Under each hub of a cargo drone, a gap between the upper cover and the hub's floor lets in spray and grass. Close it. Coordinates in mm: x from the aircraft's centre, z from the hub's mid-plane.

- The upper cover's rim is at z = −14. Its outline runs along y = ±128 from x = 304 to x = 424, and its front is at x = 438. Between y = ±59 the front is cut away for the arm, which leaves an open slot on each side of the arm's block.
- The floor's underside is at z = −32.9 and reaches x = 402, y = ±122. It has pilot holes for 2.9 mm tapping screws at x = 322 and 358, y = 0. Bosses hang to z = −38.9 at x = 350, y = ±46. Ribs and bosses fill the floor up to x = 298.
- The arm's block, 68 wide, takes up the middle from x = 378 and must stay uncovered.

The cargo basket slides past at z = −153. Loads are rotor wash and brushing grass. Quantity: 600 a year.

Two hollow cheeks close the gap on either side of the arm's block, and a bridge under the floor joins them, so one moulding and two screws do the job. PC-ABS with a 2.2 mm wall stands brushing grass.

The groove between the cheeks is 70 mm wide at the top and clears the block by 1 mm on each side. The cheeks end at z = −44, which leaves 3 mm under the hanging bosses. Their rim stops 0.3 mm below the upper cover, so that the screws pull the bridge against the floor and not the rims together. The slots beside the block lie above the cheeks and stay open, so spray and grass can still come in there. To shut them, the upper cover's cut-out must narrow from y = ±59 to ±35 beside the block, which leaves the same 1 mm as the groove. The model leaves out the upper cover, so it still lacks this change.

All walls lean 4° outward toward the open top, and the part leaves its mould straight. The rear walls start beyond the ribs and end under the floor. The cut that ends them stops at y = ±123, which leaves 1 mm beside the floor, and the rear corners rise to the rim there. A cut across the whole width would also take away the side walls above z = −32.9 up to x = 314, and leave a hole 10 mm long and 19 mm high under the upper cover's rim on each side. Each cheek could hold water, so it has a 3.4 mm drain hole in its bottom.

The model, in CadQuery:

```python
"""Chin cover."""

import math
import cadquery as cq


def sin(degrees):
    return math.sin(math.radians(degrees))


def cos(degrees):
    return math.cos(math.radians(degrees))


def tan(degrees):
    return math.tan(math.radians(degrees))


CLEAR = {3: 3.4, 4: 4.5, 5: 5.5, 6: 6.6, 8: 9.0}
BLOCK_H = 55.8
BLOCK_TOP = BLOCK_H / 2
PLATE = 2.5
PLATE_Z = -BLOCK_TOP - PLATE
FLOOR = 2.5
FLOOR_Z = PLATE_Z - FLOOR
TUB_Y = 122
TUB_FRONT_X = 402
COVER_WALL, COVER_LEAN = 2.2, 4
RIM_Z, RIM_Y, RIM_CORNER_X, RIM_FRONT_X, CHEEK_ANGLE = -14, 128, 424, 438, 11
SKIRT_X = 302
SKIRT = [((0, RIM_Y, RIM_Z), 90, COVER_LEAN), ((RIM_CORNER_X, RIM_Y, RIM_Z), CHEEK_ANGLE, COVER_LEAN), ((RIM_FRONT_X, 0, RIM_Z), 0, COVER_LEAN)]
CHIN_Z, CHIN_RAMP_X, CHIN_RAMP, CHIN_R, CHIN_GROOVE_Y, CHIN_BRIDGE_X, CHIN_SCREWS_X = -44, 385, 22, 7, 35, (312, 372), (322, 358)
CHIN_DRAIN = (340, 80)  # in each cheek
CHEEK = [(at, heading, -lean) for at, heading, lean in SKIRT] + [((SKIRT_X, 0, RIM_Z), 180, -COVER_LEAN), ((0, CHIN_GROOVE_Y, RIM_Z), 270, -COVER_LEAN),
                                                                 ((0, 0, CHIN_Z), 0, -90), ((CHIN_RAMP_X, 0, CHIN_Z), 0, CHIN_RAMP - 90)]


def mirrored(spots):
    return [(x, s * y) for x, y in spots for s in (1, -1)]


def faceted(facets, wall, radius):
    """The body under a set of facets, with rounded edges; with a wall, the room inside it."""
    core = cq.Workplane("XY", origin=(300, 0, 60)).box(400, 320, 240)
    for at, heading, lean in facets:
        normal = cq.Vector(cos(heading) * cos(lean), sin(heading) * cos(lean), sin(lean))
        plane = cq.Plane(origin=cq.Vector(*at) - normal * radius, normal=normal)
        core = core.cut(cq.Workplane(plane).rect(2000, 2000).extrude(1000))
    return core.solids().shell(radius - wall).union(core)


CHIN_TOP = RIM_Z - 0.3
CHIN_HOLES = [*((x, 0) for x in CHIN_SCREWS_X), *mirrored([CHIN_DRAIN])]


def chin_body(wall=0.0):
    """The two cheeks under the upper cover, with a groove between them."""
    above = cq.Workplane("XY", origin=(300, 0, CHIN_TOP)).rect(600, 600).extrude(300)
    return faceted(CHEEK, wall, CHIN_R).cut(above).mirror("XZ", union=True)


def chin_bridge():
    x0, x1 = CHIN_BRIDGE_X
    return (
        cq.Workplane("XY", origin=((x0 + x1) / 2, 0, FLOOR_Z))
        .rect(x1 - x0, 2 * (CHIN_GROOVE_Y + 3))
        .extrude(-COVER_WALL)
    )


def chin_seat():
    """What is cut away so that the inner and rear walls end under the hub's floor; the side walls stay beside it."""

    def corners(by):
        front, step, rear = TUB_FRONT_X + 2 + by, SKIRT_X + 12 + by, SKIRT_X - 6 - by
        inner, outer = CHIN_GROOVE_Y + 20 + by, TUB_Y + 1 + by
        half = [(front, inner), (step, inner), (step, outer), (rear, outer)]
        return half + [(x, -y) for x, y in reversed(half)]

    height = RIM_Z + 1 - FLOOR_Z
    return (
        cq.Workplane("XY", origin=(0, 0, FLOOR_Z))
        .polyline(corners(0)).close()
        .workplane(offset=height)
        .polyline(corners(height * tan(2))).close()
        .loft(ruled=True)
    )


holes = cq.Workplane("XY").pushPoints(CHIN_HOLES).circle(CLEAR[3] / 2).extrude(CHIN_Z - 1)

cover = (
    chin_body()
    .union(chin_bridge())
    .cut(chin_body(COVER_WALL))
    .cut(chin_seat())
    .cut(holes)
)

result = cover
```
